- Carries the customer's tool on a guided air cylinder. The datum is its rear face, centred on the cylinder axis.
- Piston rod: 10 mm, butts on the centre of the rear face. An M5 x 10 low-head screw (head 8.5 x 3.5 mm) enters it by 6 mm and stays below the tool face.
- Two guide rods at x = y = ±12.75 mm: 5.95 mm shoulders on the rear face, 4.02 mm spigots held for good, nothing proud in front.
- Tool: two M4 threads on the guide rods' diagonal, two 4 mm dowel holes on the other, all on a 17 mm circle.
- M5 bracket screws with 8.5 mm heads lie behind at x = -y = ±12.75 mm and must come out past the plate.
- Switch slots, 4.2 mm round, lie behind at x = ±15.3 mm, y = ±4.5 mm and stay open past the plate.
- Loads: at most 1,150 N of axial shock, 13 N sideways, 0.19 N m about the axis.
- Room: 40 x 40 mm. 4,000 a year.

The bracket screws decide the outline. Their heads begin 13.8 mm from the axis, so the plate is cut to 26 mm across its long flats, 13 mm each side. Along the other diagonal, ears reach out to the guide rods within a 35 mm square. A notch beside each ear, cut in to x = ±12.2 mm, clears the switch slots, which begin at 13.2 mm.

The screw decides the thickness. A 10 mm screw with 6 mm in the rod leaves 4 mm under its head, and the 4 mm counterbore hides the 3.5 mm head. That makes 8 mm, which also gives the M4 threads ample length.

The guide holes are 4 H7, so the spigots press in. Each opens to 5 mm for a flared end, inside a recess 0.5 mm deep that keeps the flare below the tool face. The hole positions are held within 0.03 mm, because both rods must run free.

6061-T6 flat bar is milled to outline with all holes in one holding, faced in a second, and anodised.

The model, in CadQuery:

```python
"""End plate."""

import math
import cadquery as cq

EDGE = 0.3  # chamfer on edges and mouths
CONE = 30  # half angle of the rivet seats
DIAGONAL = 45  # of the guide rods, from the body's faces
HOLE_SQUARE = 25.5
GUIDES = [(side * HOLE_SQUARE / 2, side * HOLE_SQUARE / 2) for side in (1, -1)]
PLATE_T = 8
PLATE_W = 35  # along the body's sides
PLATE_FLATS = 26  # across the long flats, which leave the mounting holes open
NOTCH_X, NOTCH_Y = 12.2, 7
EAR_R, CORNER_R, TIP_R = 5.5, 2, 1
NOTCH_R = 1.5  # room for the end mill
TOOL_CIRCLE = 17
TOOL_TAP = 4
TOOL_PIN = 4  # H7 for ISO 2338 dowels
TOOL_TAPS = [(TOOL_CIRCLE / 2 * math.cos(math.radians(a)), TOOL_CIRCLE / 2 * math.sin(math.radians(a))) for a in (DIAGONAL, DIAGONAL + 180)]
TOOL_PINS = [(-x, y) for x, y in TOOL_TAPS]
SCREW_HOLE, SCREW_SINK_D, SCREW_SINK = 5.5, 9.5, 4
RIVET_HOLE, RIVET_D = 4, 5  # H7, and its seat for the flared guide rod
RECESS_D, RECESS = 7.5, 0.5


def plate_corners():
    """(x, y, radius) round the plate, anticlockwise; the second half is the first turned by 180 degrees."""
    side, flat = PLATE_W / 2, PLATE_FLATS / 2 / math.cos(math.radians(DIAGONAL))
    half = [(side, side, EAR_R), (side - flat, side, CORNER_R), (-NOTCH_X, flat - NOTCH_X, CORNER_R), (-NOTCH_X, -NOTCH_Y, NOTCH_R), (-side, -NOTCH_Y, TIP_R)]
    return half + [(-x, -y, r) for x, y, r in half]


def plate_section():
    points = [(x, y) for x, y, _ in plate_corners()]
    section = cq.Sketch().polygon(points + points[:1])
    for x, y, radius in plate_corners():
        section = section.vertices(cq.selectors.NearestToPointSelector((x, y, 0))).fillet(radius).reset()
    return section


plate = cq.Workplane("XY").placeSketch(plate_section()).extrude(PLATE_T)
plate = plate.faces("|Z").edges().chamfer(EDGE)
plate = (
    plate.copyWorkplane(cq.Workplane("XY", origin=(0, 0, PLATE_T)))
    .pushPoints([(0, 0)])
    .hole(SCREW_HOLE)
    .pushPoints([(0, 0)])
    .cskHole(SCREW_SINK_D, SCREW_SINK_D + EDGE, 90, SCREW_SINK)
    .pushPoints(TOOL_TAPS)
    .hole(TOOL_TAP)
    .pushPoints(TOOL_PINS)
    .cskHole(TOOL_PIN, TOOL_PIN + 2 * EDGE, 90)
    .pushPoints(GUIDES)
    .hole(RECESS_D, RECESS)
)
plate = (
    plate.copyWorkplane(cq.Workplane("XY", origin=(0, 0, PLATE_T - RECESS)))
    .pushPoints(GUIDES)
    .cskHole(RIVET_HOLE, RIVET_D, 2 * CONE)
)
# Chamfered mouths on the rod side
rod_side = cq.Workplane(cq.Plane(origin=(0, 0, 0), xDir=(1, 0, 0), normal=(0, 0, -1)))  # its y runs along -y
for places, hole in ((GUIDES, RIVET_HOLE), (TOOL_PINS, TOOL_PIN), (TOOL_TAPS, TOOL_TAP)):
    plate = (
        plate.copyWorkplane(rod_side)
        .pushPoints([(x, -y) for x, y in places])
        .cskHole(hole, hole + 2 * EDGE, 90)
    )

result = plate
```
